On each side of a tractor cart, one raised seat and three dividing ribs keep the front axle in its place. They must come off together as one rack, and this part joins them along the outer side of the beam they stand on. Datum: y = 0 at the frame's front, z = 0 on the beam's top.

- Beam: 120 wide, 60 deep, ends at y = 795. M8 threads in its outer side at y = 190 to 730, every 90 mm, z = -22.
- Seat: y = 162 to 332. Ribs, 15 thick, begin at y = 475, 650 and 780. All have their underside at z = 0 and overhang the beam's side by 12 mm.
- In a hard stop the axle pushes the rack lengthwise with about 1 kN. Its weight goes down into the beam.
- 48 a year, indoors.

Seat and ribs overhang the beam by 12 mm, so a 12 mm thick flat bar fills that step exactly. Its top edge is level with the beam. The overhanging ends stand on it and are welded there, which makes the rack one piece.

The bar runs from the seat's front at y = 162 to the beam's end at 795, so it is 633 mm long. At 40 mm high it leaves 18 mm of steel below the screw line and 22 above.

Seven 9 mm holes take the M8 screws. The push of 1 kN is about 0.14 kN a screw, which friction under the heads holds easily. The clearance lets the rack settle on the beam's top before the screws are tightened, so they don't carry the tractor.

S355 bar is sawn and drilled, with no other machining.

The model, in FreeCAD:

```python
"""Rack lip. z counts from the floor here, so the beam's top is at z = 500; y is the brief's."""

import FreeCAD as App
import Part
from FreeCAD import Vector

TOP = 440
SUPPORT_H = 60
SUPPORT_Y = (90, 795)
SUPPORT_TOP = TOP + SUPPORT_H
LIP_T = 12
LIP_H = 40
LIP_SCREW_Y = range(190, 731, 90)
LIP_SCREW_Z = 478
SEAT_Y = 162
CLEARANCE = {3: 3.4, 4: 4.5, 5: 5.5, 6: 6.6, 8: 9, 10: 11, 12: 13.5}
X = Vector(1, 0, 0)

lip = Part.makeBox(LIP_T, SUPPORT_Y[1] - SEAT_Y, LIP_H,
                   Vector(-LIP_T / 2, SEAT_Y, SUPPORT_TOP - LIP_H))
holes = [Part.makeCylinder(CLEARANCE[8] / 2, LIP_T, Vector(-LIP_T / 2, y, LIP_SCREW_Z), X)
         for y in LIP_SCREW_Y]
lip = lip.cut(holes)

result = lip
Part.show(result)
```
